An aileron on a small aircraft turns on one long pin, which must come out again for service. Distances are along the hinge from the aileron's middle, outboard positive, in mm.
- Aileron: 670 long, with a 3.2 bore right through.
- Four fixed lugs, bore 3.2, at ±28 and ±300; the control horn, also 3.2, at 0.
- Inboard, the wing's structure begins at −336.
- Outboard, the way leads through a 3.5 hole at 343 and a 3.4 channel to a Ø7 recess that starts at 481. The pin goes in here, and pliers must be able to grip it.
- An M3 set screw bears on it at 441.
- The horn pushes with 18 N in flight.
- Rain and dust; no grease.
- 120 a year.

The pin has to slide through a row of bores, run dry and not rust, so I cut it from straight 3 mm stainless wire. That leaves 0.2 mm of play in the 3.2 bores.

The horn's 18 N acts midway between two lugs 56 mm apart. That is 18 × 56 / 4 = 252 N·mm, or 95 MPa in the rod, even without help from the aileron's bore.

Its length is 824 mm. The outer end stands 10 mm into the recess, where pliers can grip it. The inner end stops 2 mm inside the aileron, so it can't touch the wing, and still passes the last lug by 32 mm. Both ends have a 1 mm chamfer, which leaves a 1 mm flat. That point finds the next bore although the rod is pushed in blind from the wing tip.

The part in build123d (millimetres):

```python
"""Aileron hinge rod. Its outer end is at z = 0, which is 491 mm outboard of the aileron's middle; z points outboard."""

from dataclasses import dataclass
from build123d import *

@dataclass(frozen=True)
class Panel:
    """A straight-tapered flying surface with one flap. X runs outboard, Y aft from the leading edge, Z is square to the chord."""
    root: float
    tip: float
    root_chord: float
    tip_chord: float
    thickness: float  # share of the chord, NACA four-digit section
    camber: float
    flap_middle: float
    flap_length: float
    flap_chord: float
    servo: tuple  # its axis ahead of and below the hinge
    lap: float  # share of the chord that the strip inside the leading edge reaches back
    pin: tuple  # the hinge rod is drawn out at the outboard (1) or inboard (-1) end; how far past the flap it ends, and its set screw stands

    def chord(self, x):
        return self.root_chord + (self.tip_chord - self.root_chord) * (x - self.root) / (self.tip - self.root)


WING = Panel(440, 1780, 306, 228, 0.135, 0.03, 1355, 670, 56, (78, 2), 0.03, (1, 156, 106))
HINGE_D = 3
HINGE_POINT = 1
HIGH = (Align.CENTER, Align.CENTER, Align.MAX)


def hinge_rod_length(panel):
    return panel.flap_length - 2 + panel.pin[1]


panel = WING

with BuildPart() as rod:
    Cylinder(HINGE_D / 2, hinge_rod_length(panel), align=HIGH)
    chamfer(rod.edges().filter_by(GeomType.CIRCLE), HINGE_POINT)

result = rod.part
```
